Between a toy robot's pelvis and its right thigh sits a joint piece that lets the leg swing about x and spread about z. Datum: middle of the pelvis on the hip axis; x outward, y rearward, z up.

Requirements:
- Pelvis wall from x = 7.4 to 9, with a 9.15 mm bore split at z = 0. A 0.85 mm ramp at its mouth must help push the piece 1.7 mm inward against a spring.
- A pawl presses outward with 15 N at x = 4.85. It has twelve radial teeth, 0.8 mm high with 50° flanks, at radius 4.6 to 6.2.
- A 4 mm steel axle on the hip axis reaches x = 13.
- Swing −30° to 90°. Stop ribs stand directly above and below the axis, from radius 7.15 outward; the shell leaves 11.4 mm. Stop load 1.5 N m.
- Thigh pivot: 7.1 mm shaft along z at x = 18.5, between a boss at z = 3.5 and a rubber ring at z = −3.5. Room there is 12.5 mm across, and the slot for the neck is 8.1 mm wide.
- 50,000 a year.

The piece turns in one shell, clicks on a pawl and rubs on a pivot, so I choose acetal, injection moulded. The mould parts at z = 0, and one slide from the pelvis side forms both the teeth and the axle's bore.

A 9 mm journal fills the pelvis bore. Inside the wall a 14 mm disc carries twelve grooves. Its face and the grooves' floors stay 0.1 mm clear of the pawl, so that the teeth seat on their flanks. The disc's back has a 0.85 mm chamfer, which with the wall's ramp gives the 1.7 mm needed to fit it.

The stop is a lug out to 11 mm. It spans 60°, which is what 120° of swing leaves between two ribs 180° apart. At 9.1 mm mean radius, 1.5 N m gives 165 N on about 8 mm², or 20 MPa.

Outside, an 8 mm neck leads to an eye 11.6 mm across and 7 mm thick, bored 7.3 mm, which fills the height between boss and ring.

The part in CadQuery (millimetres):

```python
"""Hip block right."""

import math
import cadquery as cq

WALL = 1.6
DRAFT, FINE_DRAFT, SHUT_DRAFT = 1, 0.5, 3  # walls; ribs and bosses; openings where steel shuts on steel
PLAY = 0.2
RING_SHAFT = 7.1
LEG_X = 18.5
PELVIS_HALF = 9
TEETH = 12
TOOTH_ROOT_R = 4.6
TOOTH_H = 0.8
TOOTH_TOP = 0.5
TOOTH_FLANK = 50
TOOTH_GAP = 0.1  # the faces stay apart, so that the teeth seat on both flanks
PAWL_T = 1.55
SPRING_FITTED = 6.6
HIP_EYE_D = 11.6
HIP_EYE_H = 7
HIP_NECK_W = 8
HIP_JOURNAL_D, HIP_DISC_R, HIP_LUG_R = 9, 7, 11
HIP_RAMP = 0.85  # on each disc and each wall: together they close the free spring as the hips go in
HIP_AXLE_D, HIP_AXLE_L = 4, 26  # ISO 2338 pin, which keeps both hip blocks in line
HIP_SWING = (-30, 90)

HIP_TEETH_X, PELVIS_INSIDE = SPRING_FITTED / 2 + PAWL_T, PELVIS_HALF - WALL


def tooth_grooves():
    """The pawl's teeth seat in these; they are moulded in the hip block itself."""
    height, inner, outer = TOOTH_H + TOOTH_GAP, TOOTH_ROOT_R - 0.3, HIP_DISC_R + 0.3
    slope = math.tan(math.radians(TOOTH_FLANK))
    root = TOOTH_TOP / 2 + TOOTH_H / slope
    tip = root - height / slope
    section = [
        (HIP_TEETH_X, -root),
        (HIP_TEETH_X + height, -tip),
        (HIP_TEETH_X + height, tip),
        (HIP_TEETH_X, root),
    ]
    groove = cq.Workplane("XY").workplane(offset=inner).polyline(section).close().extrude(outer - inner)
    return [groove.rotate((0, 0, 0), (1, 0, 0), (k + 0.5) * 360 / TEETH) for k in range(TEETH)]


def hip_block_core():
    return (
        cq.Workplane("YZ")
        .workplane(offset=HIP_TEETH_X)
        .circle((HIP_AXLE_D + PLAY) / 2)
        .extrude(HIP_AXLE_L / 2 + PLAY - HIP_TEETH_X, taper=FINE_DRAFT)
    )


def back(radius):
    return PELVIS_INSIDE - 0.03 - radius * math.tan(math.radians(DRAFT))


def make_hip_block_right():
    """An eye for the thigh's spread, a journal for its swing, and the ratchet's toothed disc with the lug that ends the swing."""
    face, wall_out = HIP_TEETH_X + TOOTH_GAP, PELVIS_HALF + 0.1
    disc = [
        (face, 0),
        (face, HIP_DISC_R),
        (back(HIP_DISC_R) - HIP_RAMP, HIP_DISC_R),
        (back(HIP_DISC_R - HIP_RAMP), HIP_DISC_R - HIP_RAMP),
        (back(0), 0),
    ]
    lug = [
        (face, TOOTH_ROOT_R),
        (face, HIP_LUG_R),
        (back(HIP_LUG_R) - 0.05, HIP_LUG_R),
        (back(TOOTH_ROOT_R) - 0.05, TOOTH_ROOT_R),
    ]

    eye = (
        cq.Workplane("XY")
        .center(LEG_X, 0)
        .circle(HIP_EYE_D / 2)
        .extrude(HIP_EYE_H / 2, both=True, taper=FINE_DRAFT)
    )

    half_w, half_h = HIP_NECK_W / 2, HIP_EYE_H / 2
    top_w = half_w - half_h * math.tan(math.radians(SHUT_DRAFT))
    neck = (
        cq.Workplane("YZ")
        .workplane(offset=face)
        .polyline([
            (half_w, 0), (top_w, half_h), (-top_w, half_h),
            (-half_w, 0), (-top_w, -half_h), (top_w, -half_h),
        ])
        .close()
        .extrude(LEG_X - face)
    )
    wall_end = wall_out + HIP_EYE_H * math.tan(math.radians(FINE_DRAFT))
    wall_space = (
        cq.Workplane("XZ")
        .polyline([(0, -HIP_EYE_H), (wall_end, -HIP_EYE_H), (wall_out, 0), (wall_end, HIP_EYE_H), (0, HIP_EYE_H)])
        .close()
        .extrude(HIP_NECK_W, both=True)
    )

    journal = (
        cq.Workplane("YZ")
        .workplane(offset=face + 1)
        .circle(HIP_JOURNAL_D / 2)
        .extrude(wall_out + 0.1 - (face + 1))
    )
    toothed_disc = cq.Workplane("XY").polyline(disc).close().revolve(360, (0, 0, 0), (1, 0, 0))
    swing_lug = (
        cq.Workplane("XY")
        .polyline(lug)
        .close()
        .revolve(180 - HIP_SWING[1] + HIP_SWING[0], (0, 0, 0), (1, 0, 0))
        .rotate((0, 0, 0), (1, 0, 0), -90 - HIP_SWING[0])
    )
    bore = (
        cq.Workplane("XY")
        .center(LEG_X, 0)
        .circle((RING_SHAFT + PLAY) / 2)
        .extrude(HIP_EYE_H, both=True)
    )

    block = (
        eye.union(neck)
        .cut(wall_space)
        .union(journal)
        .union(toothed_disc)
        .union(swing_lug)
        .cut(bore)
        .cut(hip_block_core())
    )
    for groove in tooth_grooves():
        block = block.cut(groove)
    return block


result = make_hip_block_right()
```
